Four of these bolts hold the two side plates of a hand chain hoist apart and carry its covers; 80,000 are needed a year. Measured from the plane midway between the plates, the plates' inner faces lie at 16 mm on each side. Both plates are 5 mm thick with 8.0 mm holes. Outside one plate lies a 2 mm cover with 6.6 mm holes, under M6 lock nuts 7 mm high. Outside the other lies a 2 mm gear case with 8.0 mm holes, which the bolts must set in line, under a 1.6 mm washer and the same nut. The bolt must not turn when either nut is tightened. One of the four also carries a chain roller of 10.3 mm bore between the plates. At the proof load each bolt takes about 430 N sideways from one plate to the other. The hoist works outdoors.

The shoulders set the gap, so the middle is 10 mm thick and exactly 32 mm long, which also gives the roller 0.3 mm of play. A 7.9 mm spigot enters each plate. The one on the gear side is knurled to 8.08 mm and pressed into its 8.0 mm hole, which keeps the bolt from turning. Beyond the knurl the spigot runs on past the plate's outer face, into the gear case, and centres it.

Both ends are M6. The gear end is 2 mm longer, for the washer. At the shoulder, 430 N × 16 mm bends the spigot with about 140 MPa, so 23MnB4 hardened to class 8.8 has plenty in hand.

At 80,000 a year the bolt is headed from wire in two blows an end, and threads and knurl are rolled. Diameters fall toward both ends, so the dies release it. Zinc plating protects it outdoors.

The part in FreeCAD (millimetres):

```python
"""Stay bolt."""

import FreeCAD as App
import Part
from FreeCAD import Vector

PLATE_T = 5
GAP_Z = 16
PLATE_Z = GAP_Z + PLATE_T
SHEET = 2  # cover and gear case
FLANGE_Z = PLATE_Z + SHEET
STAY_D = 10
STAY_Z = 31
SPIGOT_D, KNURL_D, STAY_THREAD, STAY_BACK = 8, 8.08, 6, 33
STAY_STEPS = (PLATE_Z, FLANGE_Z + 0.3)  # the spigots end 0.3 short of these: the back one reaches into the gear case and sets it in line


def stay_profile():
    """The back spigot is knurled and pressed into the gear plate, so that the bolt can't turn with its nuts."""
    spigot = SPIGOT_D / 2 - 0.05
    thread = STAY_THREAD / 2
    front, back = ([(0, tip), (thread - 0.5, tip), (thread, tip - 0.5), (thread, step - 0.3), (spigot, step - 1)]
                   for tip, step in zip((STAY_Z, STAY_BACK), STAY_STEPS))
    back += [(spigot, PLATE_Z), (KNURL_D / 2, PLATE_Z - 0.5), (KNURL_D / 2, GAP_Z), (STAY_D / 2, GAP_Z)]
    return [*front, (spigot, GAP_Z), (STAY_D / 2, GAP_Z), *((r, -z) for r, z in back[::-1])]


profile = [Vector(r, 0, z) for r, z in stay_profile()]

face = Part.Face(Part.makePolygon(profile + profile[:1]))
result = face.revolve(Vector(0, 0, 0), Vector(0, 0, 1), 360)
Part.show(result)
```
